A small exhibition robot keeps its electronics in a box that visitors look into, and this part is the box's upright side all round. It surrounds a floor sheet of 209.8 × 135.8 × 3 mm with 3.9 mm corners, flush underneath, and carries a 214 × 140 lid 43 mm above the underside, with a share of a 100 N hand on it. Measured from the middle of the width, with x toward the robot's left, and from the underside, the rear has a USB socket 12 wide and 11 high at (34.6, 18.1) and a threaded charging socket, 12 across with flats 11 apart above and below, at (−28, 19); at the front fourteen leads, already fitted with plugs, come in under the lid around x 27 in a band up to 28 wide; on both flanks, bolt heads 5.6 across seat on gearboxes flush with the wall, 31.5 mm behind and 35.5 ahead of the floor's centre, and rise 0.3 above the underside. Warm air must escape; one a year.

Visitors look through it, so it is clear acrylic. I cut one 2 mm strip, about 690 mm long, and bend it hot round a form to 6 mm outside corners. Four separate sides would put a cemented joint at every corner. Here there is one seam, left 1.2 mm open in the middle of the rear, where it absorbs any error in the bent length.

All openings are cut while the strip is flat. The lead notch, 28 wide and 8 deep, is open at the top, so leads with plugs on drop in and needn't be threaded. The USB window is 15 × 14. The charging socket's hole is 12.2 with flats 11.2 apart, which stop it turning when its nut is tightened. Four slots of 24 × 3 near the top of the rear let warm air out.

The foot has four reliefs, 8 long and 1 high, so that the bolt heads clamp the gearboxes and not the acrylic.

CAD program (CadQuery, mm):

```python
"""Box wall. Its underside lies on z = 0 and its front faces -y; the floor's centre is at y = 2."""

import cadquery as cq

SIDES = (1, -1)
PLATE_T = 3  # acrylic
WALL_T = 2  # acrylic
WHEEL_D = 65
WHEELBASE = 108
GEARBOX_W = 22.5
BOLT_BACK = 20.5
AXLE_Z = WHEEL_D / 2
BOX_W, BOX_FRONT, BOX_REAR, BOX_R = 214, -68, 72, 6
ROOM_H = 40
BOX_Z = AXLE_Z + GEARBOX_W / 2
DECK_Z = BOX_Z + PLATE_T
BOX_L, BOX_Y = BOX_REAR - BOX_FRONT, (BOX_FRONT + BOX_REAR) / 2
SEAM = 1.2  # of the wall, at the rear
VENT_L, VENT_W, VENT_X, VENT_DOWN = 24, 3, (-80, -34, 34, 80), 7
NOTCH_H = 8  # the leads enter here, at the front
USB_WINDOW = (15, 14)
RELIEF_L, RELIEF_H = 8, 1  # in the wall's foot, over the heads of the upper gearbox bolts
BLOCK_Y = WHEELBASE / 2 - BOLT_BACK
TRUNK_X = 27
TRUNK_W = 28
PCB_T = 1.6
POST_H = 8
BOARD_Z = DECK_Z + POST_H
UNO_AT = (-3.5, 63.5)
USB_Y = 38.1
USB_SIZE = (16, 12, 11)
JACK_X, JACK_UP, JACK_PLAY = -28, 16, 0.2
JACK_D = 12
JACK_FLATS = 11
USB_X, USB_Z = UNO_AT[0] + USB_Y, BOARD_Z + PCB_T + USB_SIZE[2] / 2


def jack_outline(play=0):
    return cq.Sketch().circle((JACK_D + play) / 2).rect(2 * JACK_D, JACK_FLATS + play, mode="i")


height, jack_hole = PLATE_T + ROOM_H, jack_outline(JACK_PLAY)

floor = cq.Workplane("XY", origin=(0, BOX_Y, 0))
room = (
    floor.rect(BOX_W - 2 * WALL_T, BOX_L - 2 * WALL_T)
    .extrude(height)
    .edges("|Z")
    .fillet(BOX_R - WALL_T)
)
seam = cq.Workplane("XY", origin=(0, BOX_REAR, 0)).rect(SEAM, 3 * WALL_T).extrude(height)
wall = floor.rect(BOX_W, BOX_L).extrude(height).edges("|Z").fillet(BOX_R).cut(room).cut(seam)

notch = (
    cq.Workplane("XZ", origin=(TRUNK_X, BOX_FRONT, height))
    .rect(TRUNK_W, 2 * NOTCH_H)
    .extrude(-WALL_T)
    .edges("|Y")
    .fillet(WALL_T)
)
usb_window = (
    cq.Workplane("XZ", origin=(USB_X, BOX_REAR, USB_Z - BOX_Z))
    .rect(*USB_WINDOW)
    .extrude(WALL_T)
    .edges("|Y")
    .fillet(1)
)
jack = (
    cq.Workplane("XZ", origin=(JACK_X, BOX_REAR, PLATE_T + JACK_UP))
    .placeSketch(jack_hole)
    .extrude(WALL_T)
)
vents = (
    cq.Workplane("XZ", origin=(0, BOX_REAR, 0))
    .pushPoints([(x, height - VENT_DOWN) for x in VENT_X])
    .slot2D(VENT_L, VENT_W)
    .extrude(WALL_T)
)
reliefs = (
    cq.Workplane("YZ")
    .pushPoints([(sy * BLOCK_Y, 0) for sy in SIDES])
    .slot2D(RELIEF_L, 2 * RELIEF_H)
    .extrude(BOX_W / 2, both=True)
)

result = wall.cut(notch).cut(usb_window).cut(jack).cut(vents).cut(reliefs)
```
